Please design the floor of a desk case. Measure from its front edge and centre line.

- Outer sides: 708 apart, 16 thick; the floor must hold them together, with nothing showing outside.
- Back panel: 6 thick, 359 behind the front, on 2.5 x 20 screws at 90 and 270 each side.
- Knee recess: 272 wide, 125 deep, open through the floor. Square-cornered mouldings line it.
- Inner walls: tongues 8 thick and 5.5 long, centred 148 each side, full depth.
- Four drawer stops, 30 wide, 18 deep and 6 thick, centred 197.75 and 308.25 each side. Their fronts are 19 back, and they stand 4 proud.
- Base blocks beneath, 18 thick, on 4 x 30 screws 172 and 334 each side, 36 and 315 back.

Two drawers, each with 50 N in it, slide directly on the upper face for years. With the desk shut, only the front edge and the edges round the knee recess can be glimpsed, 1.5 high above the mouldings. 100 a year.

The sliding drawers choose the wood. Pine would wear into tracks and walnut would be wasted out of sight, so this is ash, glued up from strips, 16 thick, with its front edge and the edges of the knee cut-out stained. The grain runs side to side, so the width between the sides stays constant.

Each end has 14 dovetails, 8 long. They lock the sides against spreading and stop halfway through them, so nothing shows outside. A 5 mm rebate over the tails makes a shoulder that covers the round ends of the routed sockets.

The knee cut-out has a 10 mm hole at each inner corner, because a cutter can't leave a sharp corner and the mouldings have square ones. Two through grooves, 8.2 wide and 6 deep, take the walls.

The stop seats are 2 deep and 38 wide, which gives the cutter's corner radii room beside a 30 stop. Pilots for the base screws go 12.5 up from below and stay 3.5 short of the running face.

The part in CadQuery (millimetres):

```python
"""Bottom."""

import math

import cadquery as cq

FIT = 0.2  # glue room in a joint
CUTTER_R = 4  # corners of trenches and notches
TOP_W = 770
TOP_D = 380
OVERHANG = 15
T, BACK_T = 16, 6
KNEE_W, KNEE_D = 272, 125
LOW_H = 165
CASE_W, CASE_D = TOP_W - 2 * OVERHANG, TOP_D - OVERHANG
INSIDE_W, INSIDE_D = CASE_W - 2 * T, CASE_D - BACK_T
BANK_W = (CASE_W - KNEE_W) / 2
BANK_X, BAY_W = (KNEE_W + BANK_W) / 2, BANK_W - 2 * T
TRENCH = 6
TONGUE = 8
HOUSING_X = KNEE_W / 2 + T - TONGUE / 2
RELIEF_D = 10  # clears the corners of the bottom's knee cut-out
STOP_W = 30
STOP_L = 18
STOP_SUNK = 2
STOP_INSET = 45
TAIL_L, TAIL_W, TAIL_PITCH, TAIL_ANGLE = 8, 13, 25, 8
TAIL_REBATE = 5
TAIL_ROOT = 2
PILOT = 0.7
BASE_SCREW = (4, 30)
BACK_SCREW = (2.5, 20)
ROW_SCREWS = [-270, -90, 90, 270]
PLINTH_T, PLINTH_OUT = 20, 14
FIXING_W = 60
FIXING_T = 18
FIXING_X = BANK_W / 2 + PLINTH_OUT - PLINTH_T - FIXING_W / 2
FIXING_Y = [PLINTH_T - PLINTH_OUT + FIXING_W / 2, CASE_D - PLINTH_T - FIXING_W / 2]
BASE_SCREWS = [(s * BANK_X + k * FIXING_X, y) for y in FIXING_Y for s in (-1, 1) for k in (-1, 1)]
GAP, DEEP_GAP = 1.5, 2  # across a drawer in all, and over a shallow front; over a deep front
FRONT_T = 19
LOW = (BAY_W - GAP, LOW_H - DEEP_GAP)


def span(middle, width):
    return middle - width / 2, middle + width / 2


def block(x, y, z):
    """A box between two limits on each axis."""
    return cq.Workplane("XY", origin=(x[0], y[0], z[0])).box(x[1] - x[0], y[1] - y[0], z[1] - z[0], centered=False)


def recess(x, y, depth, face, radius=CUTTER_R):
    """A routed trench, rebate or pocket, down from the face."""
    return block(x, y, (face - depth, face)).edges("|Z").fillet(radius)


def pilots(plane, places, screw, through):
    """Pilot holes for a screw that first passes through something so thick."""
    return plane.pushPoints(places).circle(screw[0] * PILOT / 2).extrude(pilot_depth(screw, through))


def pilot_depth(screw, through):
    return screw[1] - through + 0.5


def tail_places(width, start=0):
    count = round(width / TAIL_PITCH)
    return [start + (k + 0.5) * width / count for k in range(count)]


def dovetailed(inside, width, thick):
    """A board with tails at both ends; its shoulders cover the round ends of the sockets."""
    shoulder, tip = inside / 2, inside / 2 + TAIL_L
    root_w = TAIL_W - 2 * TAIL_L * math.tan(math.radians(TAIL_ANGLE))
    end = [(shoulder, 0)]
    for y in tail_places(width):
        end += [
            (shoulder, y - root_w / 2),
            (tip, y - TAIL_W / 2),
            (tip, y + TAIL_W / 2),
            (shoulder, y + root_w / 2),
        ]
    end.append((shoulder, width))
    outline = end + [(-x, y) for x, y in reversed(end)]
    board = (
        cq.Workplane("XY")
        .polyline(outline)
        .close()
        .extrude(thick)
        .edges("|Z")
        .filter(lambda e: abs(e.Center().x) < shoulder + 1 and 1 < e.Center().y < width - 1)
        .fillet(TAIL_ROOT)
    )
    for s in (-1, 1):
        board = board.cut(block(span(s * (inside + TAIL_L) / 2, TAIL_L), (0, width), (thick - TAIL_REBATE, thick)))
    return board


def stop_places(size, middle=0):
    return [middle + s * (size[0] / 2 - STOP_INSET) for s in (-1, 1)]


def stop_seats(size, middle=0):
    return [(span(x, STOP_W + 2 * CUTTER_R), (FRONT_T - FIT, FRONT_T + STOP_L), STOP_SUNK) for x in stop_places(size, middle)]


BOTTOM_CUTS = [(span(s * HOUSING_X, TONGUE + FIT), (-6, INSIDE_D + 6), TRENCH) for s in (-1, 1)]
BOTTOM_SEATS = stop_seats(LOW, -BANK_X) + stop_seats(LOW, BANK_X)
KNEE_CORNERS = [(s * KNEE_W / 2, KNEE_D) for s in (-1, 1)]
ROW_PILOTS = [(x, T / 2) for x in ROW_SCREWS]


def back_pilots(places, y):
    """Pilot holes for the back's screws, in the edge at this y."""
    return pilots(cq.Workplane("XZ", origin=(0, y, 0)), places, BACK_SCREW, BACK_T)


bottom = (
    dovetailed(INSIDE_W, INSIDE_D, T)
    .cut(block(span(0, KNEE_W), (0, KNEE_D), (0, T)))
    .cut(cq.Workplane("XY").pushPoints(KNEE_CORNERS).circle(RELIEF_D / 2).extrude(T))
)
for cut in BOTTOM_CUTS + BOTTOM_SEATS:
    bottom = bottom.cut(recess(*cut, T))
bottom = bottom.cut(pilots(cq.Workplane("XY"), BASE_SCREWS, BASE_SCREW, FIXING_T))
bottom = bottom.cut(back_pilots(ROW_PILOTS, INSIDE_D))

result = bottom
```
